A humanoid robot's torso turns on a drive in the pelvis and tilts on a steel cross above it. This piece joins the two and anchors the two push rods that tilt the torso. The datum is the cross's centre: x sideways, y back, z down to the drive.

1. Drive output at z = 52: a 30 mm pilot and twelve M6 threads on a 56 mm circle, the first on x. Peak torque 233 N m. The legs' two 8 mm cables run down through its hollow middle, so the way there must stay open.
2. The cross pivots on x, in flanged bushes of 12 mm outside diameter. The bushes' seats face each other at x = ±21, and the pivot screws' heads sit at ±31.9.
3. Rod ends centred at x = ±49, y = -50, z = 24. Their balls end 11 mm either side of centre. Each takes a bolt with a 10 mm ground shank, 6 mm of which enters this piece, and 10 mm of M8 thread. Peak 5,000 N each, along z.
4. The cross must be able to drop in between the bushes.
5. 100 a year.

One block of 7075 keeps the bush bores, the rod seats and the drive's face true to each other, so I mill it, in four set-ups, and anodise it.

It is a fork: a 10 mm plate on the drive and two 10 mm ears, from x = 21 to 31, just inside the screw heads. The ears run on forward as arms to the rod ends, so the rods need no separate brackets, though each pulls 23 mm outside the middle of its arm. Bosses of 18 mm carry each seat out to x = 38, where the ball ends.

The rod bolts get a reamed 10 mm pilot, 6.5 mm deep, ahead of the thread. The shank takes the side load and the M8 only clamps.

Of the twelve output threads I use the six that lie between the ears, where a key can reach. At peak torque each carries 233 / 0.028 / 6 = 1.4 kN by friction. Their heads are sunk 3 mm. Between the arms the plate is cut away in front of y = -36.

The model, in CadQuery:

```python
"""Waist yoke."""

import math
import cadquery as cq

WAIST_YOKE = 52
WAIST_ROD = (49, -50, -24)
CLEAR = 6.6
CAP_HEAD = 10  # ISO 4762
LEAD_IN = 0.5
INNER, OUTER, EAR, BUSH = 21, 31, 15, 12
PIN, THREAD, PILOT = 10, 8, 6.5  # fitted bolt of a rod end
OUT_PCD, OUT_PILOT = 56, 30  # output of a heavy unit
BALL_HALF = 11
COLLAR_D = 17


def tangent(a, ra, b, rb):
    """Ends of the line around two circles, counterclockwise from a to b, and the angle of its outward normal."""
    u, v = b[0] - a[0], b[1] - a[1]
    angle = math.atan2(v, u) - math.acos((ra - rb) / math.hypot(u, v))
    return around(a, ra, angle), around(b, rb, angle), angle


def around(centre, radius, angle):
    return (centre[0] + radius * math.cos(angle), centre[1] + radius * math.sin(angle))


def yoke(lever, high):
    """A fork on a heavy unit's output, z toward the unit, with an arm to each rod end."""
    (x, y, z), half, face = lever, OUT_PCD / 2 + 8, lever[0] - BALL_HALF
    ear, end = (0, 0), (y, z)
    _, end_top, a0 = tangent((-half, high), 0, end, 11)
    end_low, ear_low, a1 = tangent(end, 11, ear, EAR)
    ear_side, _, a2 = tangent(ear, EAR, (half, high - 10), 0)

    fork = (
        cq.Workplane("YZ")
        .moveTo(half, high)
        .lineTo(-half, high)
        .lineTo(*end_top)
        .threePointArc(around(end, 11, (a0 + a1) / 2), end_low)
        .lineTo(*ear_low)
        .threePointArc(around(ear, EAR, (a1 + a2) / 2), ear_side)
        .lineTo(half, high - 10)
        .close()
        .extrude(OUTER, both=True)
    )
    collars = cq.Workplane("YZ").center(y, z).circle((COLLAR_D + 1) / 2).extrude(face, both=True)
    gap = cq.Workplane("XY").box(2 * INNER, 150, high + 10, centered=(True, False, False)).translate((0, -90, -20))
    notch = (
        cq.Workplane("XY")
        .box(2 * INNER, 90 - half, high + 20, centered=(True, False, False))
        .edges("|Z")
        .fillet(8)
        .translate((0, -90, -20))
    )
    fork = fork.union(collars).cut(gap).cut(notch)

    for s in (1, -1):
        seat = cq.Workplane(cq.Plane((s * face, y, z), (0, 1, 0), (s, 0, 0)))
        fork = fork.copyWorkplane(seat).pushPoints([(0, 0)]).cboreHole(THREAD, PIN, PILOT, face - INNER)

    # Pilot bore and screw holes; six of the twelve lie between the fork's ears
    top = cq.Workplane("XY", origin=(0, 0, high))
    fork = fork.copyWorkplane(top).pushPoints([(0, 0)]).cskHole(OUT_PILOT + 0.1, OUT_PILOT + 0.1 + 2 * LEAD_IN, 90)
    under = cq.Workplane(cq.Plane((0, 0, high - 10), (1, 0, 0), (0, 0, -1)))
    bolts = [around((0, 0), OUT_PCD / 2, math.radians(a)) for a in (60, 90, 120, 240, 270, 300)]
    fork = fork.copyWorkplane(under).pushPoints(bolts).cboreHole(CLEAR, CAP_HEAD + 1, 3, 10)

    # The two bores of the fork
    return fork.cut(cq.Workplane("YZ").circle(BUSH / 2).extrude(OUTER, both=True))


x, y, z = WAIST_ROD

result = yoke((x, y, -z), WAIST_YOKE)
```
